A mobile robot's base needs a lid over the front half of its electronics; 100 are needed a year, for dry indoor use. With x forward, y sideways and z up from the floor, it meets the rear lid at x = -28 and drops inside side walls whose inner faces are at y = ±227 and a front wall at x = 431, with inner corners of 97 mm radius; those walls end 230 to 246 mm up at the sides and 217 in front.

A leg, 150 mm wide at its foot fairing, rises through the lid at x = -26. The fairing ends at z = 213 and reaches forward to x = 68; the leg folds forward over the lid, so the middle must lie low. Above the fairing the leg is 194 mm wide at the ankle, whose axis is at z = 353, and has a round cap of 170 mm diameter on each side there, out to y = ±110. A lidar of 65 mm diameter stands at x = 366 and looks out between z = 220 and 240, also at the floor ahead. Threaded supports end at z = 209, at x = 90 and 300, y = ±85; two more posts at x = 330, y = ±188 are cut to suit the lid. The electronics stand on both sides between x = 51 and 201, 120 to 204 mm from the middle, and reach z = 230. The drive wheels turn under the lid's side edges at x = 334 and reach z = 200.

The lid is large, thin and curved, and only 100 are needed a year, so I thermoform it from ABS, drawn 3 mm thick, and rout the openings. The lid has about 1.5 times the area of its outline, so a 3 mm sheet would thin to about 2 mm on average; it takes 5 mm sheet, which leaves about 3.3. One open form is enough, if every wall leans: the outer walls lean 2.9 degrees and the well's about 3.

A well with its floor at z = 212 runs down the middle for the leg, and rests on the four supports at 209. Beside it the lid rises to about 290 mm, which clears the electronics by over 20 mm, and dips to about 264 under the ankle's caps. The leg's opening ends at x = 60 and y = ±72, so the fairing hides its cut edge. The lidar's hole is 68 mm, 1.5 mm clear all round. In front of it the well's lip dips to 218, below the lidar's window.

The rim ends at z = 203, 3 mm above the drive wheels, so it tucks at least 14 mm behind the walls, with about 0.45 mm of air at its edge. Four M4 screws hold the well and two M3-size holes the shoulders. Top edges are rounded by 6.5 mm.

The model, in build123d:

```python
"""Front top cover."""

import math
from functools import cache
from build123d import *

CLEAR = {2: 2.4, 2.5: 2.9, 3: 3.4, 4: 4.5, 5: 5.5, 6: 6.6, 8: 9}  # ISO 273 medium
X, Y, Z = Vector(1, 0, 0), Vector(0, 1, 0), Vector(0, 0, 1)
DOWN = (Align.CENTER, Align.CENTER, Align.MAX)
CUT, KEEP = Mode.SUBTRACT, Mode.INTERSECT


def frame(origin=(0, 0, 0), z=Z, x=None):
    """A place at origin whose z axis points along z."""
    z = Vector(z).normalized()
    return Location(Plane(origin, x_dir=x if x is not None else X - z * z.X if abs(z.X) < 0.9 else Y - z * z.Y, z_dir=z))


def polar(r, angle):
    return r * math.cos(math.radians(angle)), r * math.sin(math.radians(angle))


def outline(points, plane=Plane.XY):
    """A face through points (u, v); a third number is the radius of that corner."""
    face = Face(Wire.make_polygon([Vector(p[0], p[1]) for p in points]))
    for u, v, r in (p for p in points if len(p) > 2 and p[2]):
        face = face.fillet_2d(r, [face.vertices().sort_by_distance((u, v, 0))[0]])
    return plane.location * (face if face.normal_at().Z > 0 else -face)


def belt(circles, plane=Plane.XY):
    """The face inside a belt that runs anticlockwise round circles (u, v, radius)."""
    normals = []
    for (u0, v0, r0), (u1, v1, r1) in zip(circles, circles[1:] + circles[:1]):
        normals.append(math.degrees(math.atan2(v1 - v0, u1 - u0) - math.acos((r0 - r1) / math.hypot(u1 - u0, v1 - v0))))
    on = lambda c, angle: Vector(c[0], c[1]) + Vector(*polar(c[2], angle))
    edges = []
    for k, c in enumerate(circles):
        a, b = normals[k - 1], normals[k - 1] + (normals[k] - normals[k - 1]) % 360
        if c[2]:
            edges.append(Edge.make_three_point_arc(on(c, a), on(c, (a + b) / 2), on(c, b)))
        edges.append(Edge.make_line(on(c, b), on(circles[(k + 1) % len(circles)], b)))
    return plane.location * Face(Wire(edges))


def brick(x0, x1, y0, y1, z0, z1):
    return Solid.make_box(abs(x1 - x0), abs(y1 - y0), abs(z1 - z0), Plane((min(x0, x1), min(y0, y1), min(z0, z1))))


def holes(spots, diameter, depth):
    """Plain holes, down from each spot."""
    with Locations(*spots):
        Cylinder(diameter / 2, depth, align=DOWN, mode=CUT)


SEAM = 0.3


def even(rows, count):
    """Rows at even steps, on curves that pass through the given ones and never overshoot them."""
    steps = [math.hypot(b[0] - a[0], max(abs(v - u) for u, v in zip(a[1:5], b[1:5]))) for a, b in zip(rows, rows[1:])]
    rates = [[(v - u) / h for u, v in zip(a, b)] for a, b, h in zip(rows, rows[1:], steps)]
    slopes = [rates[0], *([2 * p * q / (p + q) if p * q > 0 else 0 for p, q in zip(a, b)] for a, b in zip(rates, rates[1:])), rates[-1]]
    out = []
    for i in range(count):
        s, k = i * sum(steps) / (count - 1), 0
        while k < len(steps) - 1 and s > steps[k]:
            s, k = s - steps[k], k + 1
        t, h = s / steps[k], steps[k]
        out.append([(1 + 2 * t) * (1 - t) ** 2 * a + t * (1 - t) ** 2 * h * p + t * t * (3 - 2 * t) * b + t * t * (t - 1) * h * q for a, b, p, q in zip(rows[k], rows[k + 1], slopes[k], slopes[k + 1])])
    return out


def prism(face, way):
    return Solid.extrude(face, Vector(way))


def along(face, x0, x1):
    """An end view, drawn in (y, z), drawn out from x0 to x1."""
    return prism(Pos(x0, 0, 0) * Plane.YZ.location * face, (x1 - x0, 0, 0))


def upright(face, z0, z1):
    return prism(Pos(0, 0, z0) * face, (0, 0, z1 - z0))


def disc(diameter, u=0.0, v=0.0):
    return Face(Wire.make_circle(diameter / 2, Plane((u, v, 0))))


def oblong(u0, u1, v0, v1, r=0):
    return outline([(u0, v0, r), (u1, v0, r), (u1, v1, r), (u0, v1, r)])


def eased(solid, radius, way):
    """The solid with the rim of its furthest face along way rounded."""
    return solid.fillet(radius, solid.faces().sort_by(Axis((0, 0, 0), way))[-1].edges())


ANKLE_X = -26


def slot(u0, v0, u1, v1, width):
    return belt([(u0, v0, width / 2), (u1, v1, width / 2)])


THIGH_OUT = 73
FAIRING = 92
WELL_Z = 212
REAR = -321
FRONT = 434
HALF = 230
REAR_R = 95
FRONT_R = 100
SKIRT = 3
CROWN = [(-335, 236, 232), (-280, 260, 241), (-200, 286, 247), (-135, 301, 251), (-96, 301, 252), (-66, 278, 252), (-26, 267, 252), (14, 278, 252), (46, 301, 253), (90, 301, 253),
         (185, 286, 251), (320, 256, 240), (448, 223, 220)]  # x, height in the middle and at the sides; it dips under the ankle's caps
HOOD_RIM, HOOD_WALL, HOOD_SEAM, WELL = 203, 3, -28, (-135, 410, 102)
REAR_SEAM = 26
REAR_NOTCH = -284
LIDAR_X, VENT_X, SILL_Z, SILL_HALF = 366, -195, 218, 62
WELL_SCREWS = [(x, s * 85) for x in (-108, 90, 300) for s in (1, -1)]
HOOD_SCREWS = {"Rear": (-268, 178), "Middle": (-52, 206), "Front": (330, 188)}


def plan(inset=0.0):
    rear, front, half = REAR + inset, FRONT - inset, HALF - inset
    return outline([(rear, -half, REAR_R - inset), (front, -half, FRONT_R - inset), (front, half, FRONT_R - inset), (rear, half, REAR_R - inset)])


@cache
def crown(t=0.0):
    """All that lies under the base's top, less a wall t."""
    rows, wires = even([(x, c, e, 0, 0) for x, c, e in CROWN], 50), []
    for k, (x, middle, side, _, _) in enumerate(rows):
        a, b = rows[max(k - 1, 0)], rows[min(k + 1, len(rows) - 1)]
        rise = [(b[i] - a[i]) / (b[0] - a[0]) for i in (1, 2)]
        top, edge = middle - t * math.hypot(1, rise[0]), side - t * math.hypot(1, rise[1], 2 * (middle - side) / HALF)
        edge = top - (top - edge) * (240 / HALF) ** 2
        corners = [(x, 240, edge), (x, 240, 0), (x, -240, 0), (x, -240, edge)]
        wires.append(Wire([Edge.make_bezier(corners[3], (x, 0, 2 * top - edge), corners[0]), *(Edge.make_line(p, q) for p, q in zip(corners, corners[1:]))]))
    return Solid.make_loft(wires)


@cache
def hood(t=0.0):
    """The formed top with its well, less a wall t; its rim tucks inside the skirts."""
    rear, front, half = WELL
    walls = Solid.make_loft([plan(SKIRT + 0.1 + t + lean).outer_wire().moved(Pos(0, 0, z)) for z, lean in ((156, -2), (316, 6))], ruled=True)
    well = Solid.make_loft([oblong(rear - t - lean, front + t + lean, -half - t - lean, half + t + lean, 24 + t + lean).outer_wire().moved(Pos(0, 0, z)) for z, lean in ((WELL_Z - t, -5), (WELL_Z + 110 - t, 1))], ruled=True)
    sill = along(outline([(s * (SILL_HALF + 0.41 * t + rise), SILL_Z - t + rise, (8 + t) * (not rise)) for s, rise in ((-1, 0), (1, 0), (1, 30), (-1, 30))]),
                 LIDAR_X + 20, FRONT + 10)  # the well's front lip dips, so that the lidar sees the floor ahead
    solid = (walls & crown(t)).cut(eased(well, 4 + t, -Z)).cut(sill).solid()
    top = max(solid.faces(), key=lambda f: f.area * (f.center().Z > WELL_Z + 20))
    lip = [e for e in solid.edges() if sill.distance_to(e @ 0.5) < 0.001 and e not in top.edges() and not (e.geom_type == GeomType.LINE and abs(e.tangent_at().X) > 0.99)]
    return solid.fillet(6.5 - t, [*top.edges(), *lip])


@cache
def hood_screw(name, side):
    """The place on the top's outside, square to it."""
    x, y = HOOD_SCREWS[name]
    point, normal = max(hood().find_intersection_points(Axis((x, y, 0), Z)), key=lambda hit: hit[0].Z)
    return frame((x, side * y, point.Z), (normal.X, side * normal.Y, normal.Z))


def rear_zone(grow):
    u, v = polar(1, 180 - REAR_SEAM)
    on = lambda x, s: (x + grow, s * (HALF - REAR_R + (x - REAR - REAR_R) * v / u + grow))
    return outline([(*on(REAR_NOTCH, -1), 8 + grow), (*on(REAR_NOTCH, 1), 8 + grow), on(REAR - 20, 1), on(REAR - 20, -1)])


def hood_openings(front):
    """What the router cuts out of a top cover."""
    fairing = oblong(ANKLE_X - FAIRING + 6, ANKLE_X + FAIRING - 6, -THIGH_OUT + 1, THIGH_OUT - 1, 6)
    return [fairing, disc(68, LIDAR_X, 0)] if front else [fairing, rear_zone(SEAM), slot(VENT_X, -70, VENT_X, 70, 12)]


@cache
def make_top_cover(front):
    with BuildPart() as part:
        add(hood())
        add(hood(HOOD_WALL), mode=CUT)
        add(brick(HOOD_SEAM + SEAM * front, 500 if front else -400, -300, 300, HOOD_RIM, 400), mode=KEEP)
        add([upright(face, 150, 400) for face in hood_openings(front)], mode=CUT)
        holes([Pos(x, y, WELL_Z + 1) for x, y in WELL_SCREWS], CLEAR[4], 6)
        holes([hood_screw(name, s) * Pos(0, 0, 1) for name in HOOD_SCREWS for s in (1, -1)], CLEAR[3], 6)
    return part.part


result = make_top_cover(True)
```
